We need the piece that joins a small gearmotor to the worm housing of a camera lift. It sits in a dry, sealed tower. Build 200 a year.

Take the worm's axis and the housing's front face as datum. The face has four M3 threads, 11.3 mm to each side and 8.8 mm above and below the axis. A bearing of 22 mm outside diameter lies flush in it; its inner ring, 12.6 mm across, turns with the worm. When the lift is knocked, the worm pushes that bearing forward with up to 930 N, and only your part can hold it.

The motor is 22 mm across, with a 12 mm pilot 1.5 mm high and three M2 threads on an 18 mm circle. Its shaft stands 14 mm out of its face and enters the worm. There an M3 set screw grips it, centred 9.4 mm behind the housing's face.

Room: 30 mm wide, 13.2 mm below the axis and 14.7 mm above. From 11.2 mm below the axis down, it is only 29.1 mm wide.

The set screw decides the thickness. It needs shaft to 9.4 + 1.5 = 10.9 mm behind the housing's face, and the shaft is 14 mm long, so the plate may be 3.1 mm thick at most. I make it 3.

It is a rectangle of 24 × 29 mm, milled from 6061 on a carrier. The central 12 mm bore takes the motor's pilot. Toward the bearing a 0.4 mm chamfer opens it to 12.8 mm, which clears the turning inner ring by 0.1 mm all round, so the chamfer must not come out smaller. The 3.4 mm holes for the M3 screws let the plate settle where the worm's bore centres the shaft. They allow 0.2 mm each way, and the room leaves 0.5 mm a side; where it narrows, the plate's rounded corners do too. Around the pilot the plate overlaps the bearing's outer ring and closes the housing, so the 930 N pass into four M3 screws, about 233 N each.

The three motor screws lie right over the bearing, so they are countersunk from that side and stay flush.

The M3 heads must pass beside the motor. Their holes lie 14.32 mm from the axis, which leaves 14.32 − 2.75 − 11 = 0.57 mm to the can.

CAD program (FreeCAD, mm):

```python
"""Lift motor plate. z runs aft from the motor's face along the worm's axis, and x points up; the housing's front face lies at z = 3."""

import math
import FreeCAD as App
import Part
from FreeCAD import Vector

SIDES = (1, -1)
CLEAR = {2: 2.4, 2.5: 2.9, 3: 3.4, 4: 4.5, 5: 5.5, 6: 6.6, 8: 9}
LEAD_IN = 0.4
MOTORS = {"drive": (32, 110, 19, 2, 8, 25, (3, 4, 26)), "lift": (22, 52, 12, 1.5, 4, 14, (2, 3, 18)), "roll": (16, 42, 6, 1, 3, 13, (2, 2, 12)),
          "drum": (72, 200, 45, 2, 16, 44, (5, 4, 60)), "counter": (38, 36, 20, 3, 6, 25, (3, 3, 28))}
WORM_BLOCK_X = 14.5
WORM_PLATE_SCREWS = [(sx * 11.3, sz * 8.8) for sx in SIDES for sz in SIDES]


def polar(radius, degrees):
    return radius * math.cos(math.radians(degrees)), radius * math.sin(math.radians(degrees))


def circle_of(place, count, diameter, start=0):
    return [place + Vector(*polar(diameter / 2, start + 360 * k / count), 0) for k in range(count)]


def rounded(u, v, radius, height):
    box = Part.makeBox(u[1] - u[0], v[1] - v[0], height, Vector(u[0], v[0], 0))
    return box.makeFillet(radius, [e for e in box.Edges if e.BoundBox.ZLength > height / 2])


def drill(shape, places, d, depth):
    return shape.cut([Part.makeCylinder(d / 2, depth, place - Vector(0, 0, depth)) for place in places])


def cone(shape, places, d, depth):
    return shape.cut([Part.makeCone(d / 2 - depth, d / 2, depth, place - Vector(0, 0, depth)) for place in places])


def seat(shape, places, d, depth):
    """A bore that fits, chamfered at the end that faces the bearing."""
    shape = drill(shape, places, d, depth)
    return cone(shape, places, d + 2 * LEAD_IN, LEAD_IN)


def countersink(shape, places, m, depth):
    shape = drill(shape, places, CLEAR[m], depth)
    return cone(shape, places, 2.24 * m, (2.24 * m - CLEAR[m]) / 2)


def motor_holes(kind, face):
    _, count, circle = MOTORS[kind][6]
    return circle_of(face, count, circle, 90 if count < 4 else 45)


plate = rounded((-12, 12), (-WORM_BLOCK_X, WORM_BLOCK_X), 2, 3)
plate = seat(plate, [Vector(0, 0, 3)], MOTORS["lift"][2], 3)
plate = countersink(plate, motor_holes("lift", Vector(0, 0, 3)), 2, 3)
plate = drill(plate, [Vector(z, x, 3) for x, z in WORM_PLATE_SCREWS], CLEAR[3], 3)

result = plate.removeSplitter()
Part.show(result)
```
